Weatherproof insulating cover for the upright post of a 40.5 kV outdoor fuse cutout. Heights count from mid-length; both halves have the same fittings.
- Core: glass-epoxy rod, 36 mm in diameter.
- Middle: earthed steel sleeve, 48 mm across and 70 long. A 44 x 12 mm steel tongue leaves it on one side, and must be bare from 80 mm off the axis.
- Ends, live: steel caps, 48 mm across from 338 to 378 and 60 mm from 378 to 392, then a bare rim of 64 mm.
- Surface path from each live end to the bare tongue: 1,256 mm or more.
- No water may reach the rod; at least 3 mm of cover.
- Rain, sun, industrial dirt.
- 2,400 a year.

Only about 385 mm of height is available for 1,256 mm of surface path, so the cover needs deep sheds. Silicone stands sun and sheds water, and injecting it over the finished core, once this is degreased and coated with a primer for silicone, bonds it to rod and steel with no joint for water to enter. Without the primer it would not hold to either.

Each half has 13 sheds at a pitch of 24 mm, 130 and 110 mm across by turns. With the collar, waist and boot, they give about 1,300 mm. The upper faces slope 8 to 10 degrees so that rain runs off, and the sheds taper to a rounded 2.4 mm rim.

The trunk is 43 mm, which leaves 3.5 mm over the rod. It swells to 56 mm over the sleeve and 57 mm over the end caps' barrels, then to a collar that covers their 60 mm heads by at least 3 mm. A boot with rounded edges follows the tongue out to 68 mm from the axis, with 3 mm above and below the steel.

The model, in CadQuery:

```python
"""Housing."""

import cadquery as cq

HALF = 398
ROD_D = 36
CRIMP_D = 47.6
TRUNK_D, WAIST_D, NECK_D = 43, 56, 57
COLLAR_D, COLLAR_END_D, COLLAR_Z = 69, 66, 365
SHED_D, SHEDS, SHED_PITCH = (130, 110), 13, 24
SHED_START = 43, -50
SHED_RIM, SHED_TOP, SHED_UNDER = 2.4, 7, 2.2
RIM_H = 6
HEAD_D, HEAD_H, BARREL_D, END_CAP_H = 60, 20, 48, 60  # end cap under the rubber
SLEEVE_L, SLEEVE_BAND, END_BAND = 70, 24, 36  # the sleeve is crimped on each side of the weld
TONGUE_L, TONGUE_T = 196, 12
TONGUE_W = 44
BOOT_L, BOOT_W, BOOT_T = 68, 52, 18


def turned(*profile):
    return cq.Workplane("XZ").polyline(profile).close().revolve(360, (0, 0), (0, 1))


def shed(d):
    r, top, under = TRUNK_D / 2, SHED_TOP + 4, -SHED_UNDER - 4
    disc = turned((0, under), (r, under), (r, -SHED_UNDER), (d / 2, -SHED_RIM / 2), (d / 2, SHED_RIM / 2),
                  (r, SHED_TOP), (r, top), (0, top))
    disc = disc.edges(cq.selectors.RadiusNthSelector(0)).edges(">>Z[1] or >>Z[-2]").fillet(3)
    return disc.edges(cq.selectors.RadiusNthSelector(-1)).fillet(1)


sheds, end = [shed(d) for d in SHED_D], HALF - RIM_H
boot = (
    cq.Workplane("XY")
    .box(BOOT_L, BOOT_W, BOOT_T)
    .edges()
    .fillet(3.5)
    .translate((-BOOT_L / 2, 0, 0))
)
waist = (
    cq.Workplane("XY", origin=(0, 0, SHED_START[1]))
    .circle(WAIST_D / 2)
    .extrude(SHED_START[0] - SHED_START[1])
)
housing = cq.Workplane("XY").cylinder(2 * end, TRUNK_D / 2).union(waist).union(boot)

for start, way, turn in (SHED_START[0], 1, 0), (SHED_START[1], -1, 180):
    for i in range(SHEDS):
        housing = housing.union(sheds[i % 2].translate((0, 0, start + way * i * SHED_PITCH)))
    last = abs(start) + (SHEDS - 1) * SHED_PITCH
    collar = turned((0, last), (NECK_D / 2, last), (NECK_D / 2, COLLAR_Z - 1), (COLLAR_D / 2 - 1, COLLAR_Z),
                    (COLLAR_D / 2, COLLAR_Z + 2), (COLLAR_END_D / 2, end), (0, end))
    housing = housing.union(collar.rotate((0, 0, 0), (1, 0, 0), turn))

# rod, crimped sleeve and end caps
cap_z = HALF - END_CAP_H
core = [
    (BARREL_D / 2, SLEEVE_L / 2 - SLEEVE_BAND),
    (CRIMP_D / 2, SLEEVE_L / 2 - SLEEVE_BAND),
    (CRIMP_D / 2, SLEEVE_L / 2),
    (ROD_D / 2, SLEEVE_L / 2),
    (ROD_D / 2, cap_z),
    (CRIMP_D / 2, cap_z),
    (CRIMP_D / 2, cap_z + END_BAND),
    (BARREL_D / 2, cap_z + END_BAND),
    (BARREL_D / 2, HALF - HEAD_H),
    (HEAD_D / 2, HALF - HEAD_H),
    (HEAD_D / 2, HALF),
    (0, HALF),
]
housing = housing.cut(turned(*core, *[(r, -z) for r, z in reversed(core)]))

# mounting tongue, out through the boot
tongue = (
    cq.Workplane("XY")
    .box(TONGUE_L - 12, TONGUE_W, TONGUE_T)
    .translate((-(TONGUE_L + 12) / 2, 0, 0))
)
housing = housing.cut(tongue)

result = housing
```
